A flat cable band ends at the rear of a moving beam. We need one piece that backs the band in its clamp and also holds two connectors beside it.

Datum: midway between the clamp's two screws, x to the right, y to the rear. The piece hangs under a bar 8 mm wide, centred on y 0. M3 screws at x ±24.5 pass up through the clamp cap and this piece into the bar. The cap is 58 mm wide and covers y −5 to 20; the band must be backed over that whole area.

The connectors hang underneath, each on one M3 screw: a 24-way coupling at (−100, 31) and a tube union at (−56, 32). Both point to the right. Allow for 20 N of hand force up or down at the far coupling. Behind the clamp, x −115 to 30 and y 13 to 50 are free. It is a clean room, and 30 a year are needed.

Everything here hangs from one plane, so a flat plate does the job: 3 mm 5052-H32, laser cut, tumbled and anodised, without a bend.

The clamp end is 58 x 25 mm, the size of the cap, with two 3.4 mm holes. From its rear edge a wing, 26 mm deep, reaches left to x −106, which is 6 mm past the last connector screw. The wing starts at y 16 and so lies behind the bar.

The connector holes are tapped M3 in the sheet. Six threads at 0.5 mm pitch are enough for a light plastic foot, and no nut is needed above.

Hand force sets the thickness. With 20 N at x −100, the wing bends at the edge of the clamp area, 71 mm away: 20 × 71 / (26 × 3² / 6) = 36 MPa. Its 19 mm joint to the clamp end is also twisted, with 20 × 81 / (19 × 3² / 3) = 28 MPa of shear. Both are far below the sheet's yield.

CAD program (CadQuery, mm):

```python
"""Right tray."""

import cadquery as cq

BAND_X = 156
CLAMP_W = 58
CLAMP_L = 25
CLAMP_SCREW = 24.5
CLAMP_EAR = 5
SEAT_T = 3
TRAY_YS = (270, 296)
TRAY_END = 6
COUPLING_Y = 285
SIGNAL_COUPLING_X = 56
TUBE_UNION_X = 100
BAR_Y = 254
CLEARANCE = {3: 3.4, 4: 4.5, 5: 5.5, 6: 6.6}


def span(x0, x1, y0, y1, radius):
    """A plate between limits, with rounded corners."""
    return (
        cq.Workplane("XY")
        .center((x0 + x1) / 2, (y0 + y1) / 2)
        .rect(abs(x1 - x0), abs(y1 - y0))
        .extrude(SEAT_T)
        .edges("|Z")
        .fillet(radius)
    )


TUBE_Y = BAR_Y - CLAMP_EAR + CLAMP_L + 12  # the tube union's screw is 12 behind the clamp cap's rear edge

# A tray hangs under its bar, turned over; its origin is between the clamp's screws.
RIGHT_TRAY_HOLES = [
    (x - BAND_X, BAR_Y - y)
    for x, y in [(SIGNAL_COUPLING_X, COUPLING_Y), (TUBE_UNION_X, TUBE_Y)]
]

seat = span(-CLAMP_W / 2, CLAMP_W / 2, CLAMP_EAR - CLAMP_L, CLAMP_EAR, 1.5)
tray = seat.union(
    span(-CLAMP_W / 6, SIGNAL_COUPLING_X - (BAND_X + TRAY_END), *[BAR_Y - y for y in TRAY_YS], 3)
)

result = (
    tray.faces(">Z")
    .workplane(origin=(0, 0, 0))
    .pushPoints([(-CLAMP_SCREW, 0), (CLAMP_SCREW, 0)])
    .hole(CLEARANCE[3])
    .faces(">Z")
    .workplane(origin=(0, 0, 0))
    .pushPoints(RIGHT_TRAY_HOLES)
    .hole(3)
)
```
